- Welded round the mouth of a telescopic boom's middle section; both telescope cylinders bolt to its rear face.
- Datum: the section's centre; x right, z up, mm. Section: 140 wide, 160 high, corner radius 20.
- Cylinders at x -148, z 44 and z -61. Each has a 90 mm square flange with M10 threads at ±33, and takes M10 x 30 screws from the front.
- The lower cylinder's 30 mm rod passes forward through the collar. The cylinders go in from the left.
- Force: up to 62 kN each. The lower one pulls its flange off the collar.
- Two ribs, 12 thick, are welded across the front at z -118 to -106 and 90 to 102.
- A distance laser needs a target at (71.5, -115); a second beam passes at z -140.
- A hose chain runs from x 102 outward.
- 40 a year, outdoors.

The cylinder pulls 78 mm outside the section's wall: 62 kN × 78 mm = 4.8 kNm. Alone, an 18 mm plate 224 mm high would see 400 MPa, over S355's yield, so the ribs must do the bending and the plate must reach them. It runs from z -120 to 104, 2 mm past each rib.

At 18 mm thick it also leaves 12 mm of each screw in the flange's thread.

It is one laser-cut plate with a hole 1 mm clear of the section all round, for the weld: 142 × 162 mm, corner radius 21. The section is folded and welded and can be 1 mm over size; a hole 0.2 mm clear has only 0.4 mm of room in all and may not go on. The plate is centred on the section before it is welded, and the fillet's leg is made 1 mm larger to make up for the gap. The rod gets a 34 mm slot that is open to the left, since a closed hole would stop the cylinder from going in sideways. On the right the plate ends at x 88. That gives the laser its target and stays 14 mm clear of the chain. The second beam passes 20 mm below the lower edge.

The model, in FreeCAD:

```python
"""Middle collar. The section's centre is at x = 0, z = 178; y runs forward, from the rear face at 1297 to the front at 1315."""

import FreeCAD as App
import Part
from FreeCAD import Vector

CLEAR = {3: 3.4, 4: 4.5, 5: 5.5, 6: 6.6, 8: 9, 10: 11, 12: 13.5, 16: 17.5}


def grid(across, along):
    return [(a, b) for b in along for a in across]


def around(centres, spots):
    return [(x + a, y + b) for x, y in centres for a, b in spots]


AXIS_Z = 178
EAR_T = 18
OUTER = (168, 188, 26, -175, 1270, 8)
MIDDLE = (140, 160, 20, -170, 1315, 6)
BOOM_X = OUTER[0] / 2
TELE_X = -148
TELE_Z = (222, 117)
TELE_FACE = MIDDLE[4] - EAR_T
EAR_EDGE = TELE_X - 50
EAR_Z = (58, 282)
TELE_BOLTS = grid((-33, 33), (-33, 33))


def plate(start, end, x0, x1, z0, z1, r):
    """A rectangle with rounded corners, extruded along y."""
    box = Part.makeBox(x1 - x0, end - start, z1 - z0, Vector(x0, start, z0))
    corners = [e for e in box.Edges if e.BoundBox.YLength > (end - start) / 2]
    return box.makeFillet(r, corners)


def holes(start, end, d, spots):
    return [Part.makeCylinder(d / 2, end - start, Vector(x, start, z), Vector(0, 1, 0)) for x, z in spots]


def section_outline(section, grow):
    width, height, r = section[:3]
    return -width / 2 - grow, width / 2 + grow, AXIS_Z - height / 2 - grow, AXIS_Z + height / 2 + grow, r + grow


def make_middle_collar():
    part = plate(TELE_FACE, MIDDLE[4], EAR_EDGE, BOOM_X + 4, *EAR_Z, 3)
    part = part.cut(plate(TELE_FACE, MIDDLE[4], *section_outline(MIDDLE, 1)))
    part = part.cut(plate(TELE_FACE, MIDDLE[4], TELE_X - 80, TELE_X + 17, TELE_Z[1] - 17, TELE_Z[1] + 17, 16))
    return part.cut(holes(TELE_FACE, MIDDLE[4], CLEAR[10], around([(TELE_X, z) for z in TELE_Z], TELE_BOLTS)))


result = make_middle_collar()
Part.show(result)
```
